Make the cushion for a unicycle saddle on which a 145 kg rider sits for an hour, with thighs hanging beside a waist that may be 80 mm wide at most; the output is 1,000 saddles a year. Heights and lengths are from the seat post's axis and the saddle's zero level: the rigid pan below runs from 124 mm aft to 164 mm forward, is 100 mm wide at 80 mm aft and 58 mm at 40 mm forward, and its top lies at 46 mm there aft, 36.5 mm in the middle and 72 mm in front; a plate of 74 x 38 mm on it reaches 39 mm; a handle's root rises from 62 mm high at 106 mm forward to 99 mm at 164 mm; a hard plastic bumper covers the pan's tail from 93 mm aft, and its top rises from 54 mm high at 96 mm aft to 74 mm at 130 mm. A 1 mm sewn cover wraps the cushion and turns under its edge.

Sit bones need width and depth at the rear, and thighs need a narrow middle. The cushion is therefore about 110 mm wide at the rear, 68 mm at the waist and 86 mm at the nose, and about 295 mm long. Its top dips in the middle and rises at both ends, which keeps the rider from sliding when the machine speeds up or brakes.

It is about 42 mm thick over the pan at 80 mm aft, where it is widest, and 38 mm over the plate, so no hard edge lies close under sit bones that rest there. Over the bumper it thins to about 29 mm at 100 mm aft and 25 mm at 116 mm. These depths are on the middle line; sit bones bear to either side of it, where the top rounds off. At 40 mm out, about 33 mm is left at 80 mm aft, but only 15 mm at 100 mm aft and 6 mm at 116 mm, so a rider who sits further back has hardly any foam between the sit bones and a hard shoulder.

Cutting these double curves from block would be slow and uneven. I foam the part in a closed mould, whose lower half copies the pan, plate, handle root and the bumper's top. The cushion then lies on them without hollows and can be glued all over. Its lower edge, and its whole underside over the bumper, stop about 1 mm short, to make room for the cover's hem. The foam's firmness still has to be settled with riders, seated over the bumper too.

CAD program (CadQuery, mm):

```python
"""Saddle foam."""

import math
import cadquery as cq

STUD_PLATE_L = 74
STUD_PLATE_W = 38
STUD_PLATE_T = 2
STUD_PLATE_Z = 37
BASE_WALL = 3
VINYL_T = 1
PAD_ROWS = [(-137, 16, 36, 48, 3), (-134, 27, 35, 62, 3), (-130, 37, 33, 82, 3), (-125, 43, 31, 92, 3), (-119, 48, 27, 95, 3), (-100, 55, 18, 92, 3), (-80, 56, 8, 89, 3),
            (-55, 50, -4, 86, 3), (-25, 41, -11, 82, 3), (5, 36, -12, 79, 3), (25, 35, -11, 78, 3), (45, 35, -7, 80, 3), (70, 37, 2, 87, 3), (98, 41, 14, 98, 3),
            (120, 44, 24, 107, 3), (138, 45, 32, 111, 3), (150, 43, 38, 112, 3), (159, 39, 43, 109, 3), (165, 33, 47, 100, 3), (170, 22, 50, 78, 3)]
BASE_ROWS = [(-124, 31, 28, 54, 4), (-112, 42, 23, 51.5, 4), (-100, 48, 17, 49.5, 4), (-80, 50, 7, 46, 4), (-58, 45, -4, 39, 4.5), (-40, 39, -9, 36.5, 5), (-20, 34, -12, 36.5, 5),
             (10, 30, -13, 36.5, 5), (40, 29, -9, 36.5, 5), (70, 29, 1, 47, 5), (106, 27, 17, 57, 5), (134, 27, 30, 65, 5), (164, 25, 45, 72, 5)]  # a pan that follows the pad's outline
PAD_EDGE = [(-91.5, 28), (-64, 13), (-34, 0), (-5, -3), (30, -2), (62, 9), (104, 27), (120, 39), (136, 53)]  # lower edge, between bumper and handle
PAD_TAIL = [(-145, 80), (-130, 74), (-117, 68), (-101, 61), (-95.5, 54), (-93, 44)]  # edge over the bumper
PAD_NOSE = [(140, 62), (142, 78), (151, 88), (162, 100), (175, 112)]  # edge over the handle
HANDLE_ROWS = [(106, 32, 22, 62, 5), (124, 34, 30, 68, 5), (140, 36, 38, 76, 5), (152, 37, 44, 87, 5), (164, 38, 49, 99, 4.5), (178, 39, 55, 108, 4), (190, 39, 60, 110, 3.5),
               (202, 37, 64, 108, 3.5), (212, 33, 68, 103, 3), (219, 27, 71, 96, 3), (224, 18, 73, 85, 3)]


def arch(x, half, foot, crown, n):
    """The section at x: a full arch on a flat foot, leaning in by the draft."""
    high, lean = crown - foot, math.tan(math.radians(2)) * (crown - foot)
    turns = [k * math.pi / 400 for k in range(401)]
    rise = [math.sin(t) ** (2 / n) if 0 < k < 400 else 0 for k, t in enumerate(turns)]
    fine = [cq.Vector(x, (half - lean * r) * math.copysign(abs(math.cos(t)) ** (2 / n), math.cos(t)), foot + high * r) for t, r in zip(turns, rise)]
    run = [0]
    for a, b in zip(fine, fine[1:]):
        run.append(run[-1] + (b - a).Length)
    points = [fine[0]]
    for k in range(1, 12):
        s = run[-1] * k / 12
        i = sum(r <= s for r in run) - 1
        points.append(fine[i] + (fine[i + 1] - fine[i]) * ((s - run[i]) / (run[i + 1] - run[i])))
    points.append(fine[-1])
    ways = [cq.Vector(0, -lean, way * high).normalized() * (run[-1] / 12) for way in (1, -1)]
    return cq.Wire.assembleEdges([
        cq.Edge.makeSpline(points, tangents=ways, parameters=list(range(13)), scale=False),
        cq.Edge.makeLine(fine[-1], fine[0]),
    ])


def even(rows, count=34):
    """Rows at even steps, on curves through the given ones that never overshoot them."""
    steps = [math.hypot(b[0] - a[0], max(abs(b[1] - a[1]), abs(b[3] - a[3]))) for a, b in zip(rows, rows[1:])]
    rates = [[(v - u) / h for u, v in zip(a, b)] for a, b, h in zip(rows, rows[1:], steps)]
    slopes = [rates[0], *([2 * p * q / (p + q) if p * q > 0 else 0 for p, q in zip(a, b)] for a, b in zip(rates, rates[1:])), rates[-1]]
    out = []
    for i in range(count):
        s, k = i * sum(steps) / (count - 1), 0
        while k < len(steps) - 1 and s > steps[k]:
            s, k = s - steps[k], k + 1
        t, h = s / steps[k], steps[k]
        out.append([(1 + 2 * t) * (1 - t) ** 2 * a + t * (1 - t) ** 2 * h * p + t * t * (3 - 2 * t) * b + t * t * (t - 1) * h * q for a, b, p, q in zip(rows[k], rows[k + 1], slopes[k], slopes[k + 1])])
    return out


def dome(rows, wall=0, count=34):
    """A smooth body through the rows; with a wall, the surface so far inside it."""
    rows, sections = even(rows, count), []
    for k, (x, half, foot, crown, n) in enumerate(rows):
        a, b = rows[max(k - 1, 0)], rows[min(k + 1, count - 1)]
        widen, climb = (b[1] - a[1]) / (b[0] - a[0]), (b[3] - a[3]) / (b[0] - a[0])
        shift = wall * math.sin(math.atan((widen + climb) / 2))
        sections.append(arch(x + shift, half - wall * math.hypot(1, widen) + widen * shift, foot - wall / 2, crown - wall * math.hypot(1, climb) + climb * shift, n))
    return cq.Workplane(obj=cq.Solid.makeLoft(sections))


def hood(rows, count):
    """A dome with draft on both ends."""
    (x0, _, z0, *_), (x1, _, z1, *_), lean = rows[0], rows[-1], math.tan(math.radians(2))
    return (
        cq.Workplane("XZ")
        .polyline([
            (x0 - (z0 + 20) * lean + 0.3, -20),
            (x1 + (z1 + 20) * lean - 0.3, -20),
            (x1 - (120 - z1) * lean - 0.3, 120),
            (x0 + (120 - z0) * lean + 0.3, 120),
        ])
        .close()
        .extrude(60, both=True)
        .intersect(dome(rows, count=count))
    )


def across(curves, to, width=200):
    """What lies between a chain of curves in the side view and the height 'to'."""
    first, last = curves[0][0], curves[-1][-1]
    side = cq.Workplane("XZ").moveTo(*first)
    for points in curves:
        if len(points) > 2:
            side = side.spline(points[1:], includeCurrent=True)
        else:
            side = side.lineTo(*points[1])
    return side.lineTo(last[0], to).lineTo(first[0], to).close().extrude(width / 2, both=True)


def pad_hem(inset=0):
    """The pad's lower edge in the side view; with an inset, the foam's, inside the cover's turned-under hem."""
    tail, edge, nose = ([(x - inset * x / 150, z + inset * 1.1) for x, z in points] for points in (PAD_TAIL, PAD_EDGE, PAD_NOSE))
    return [[(-220, tail[0][1]), tail[0]], tail, [tail[-1], edge[0]], edge, [edge[-1], *nose], [nose[-1], (250, nose[-1][1])]]


def stud_plate_seat(grow, low, high):
    outline = cq.Sketch().rect(STUD_PLATE_L + 2 * grow, STUD_PLATE_W + 2 * grow).vertices().fillet(6 + grow)
    return cq.Workplane("XY", origin=(0, 0, low)).placeSketch(outline).extrude(high - low, taper=2)


def under_foam():
    """All that the foam lies on: the lower half of its mould."""
    return (
        across(pad_hem(VINYL_T), -50)
        .union(hood(BASE_ROWS, 26))
        .union(stud_plate_seat(1, STUD_PLATE_Z - 2 * BASE_WALL, STUD_PLATE_Z + STUD_PLATE_T))
        .union(hood(HANDLE_ROWS, 20))
    )


result = dome(PAD_ROWS, VINYL_T).cut(under_foam())
```
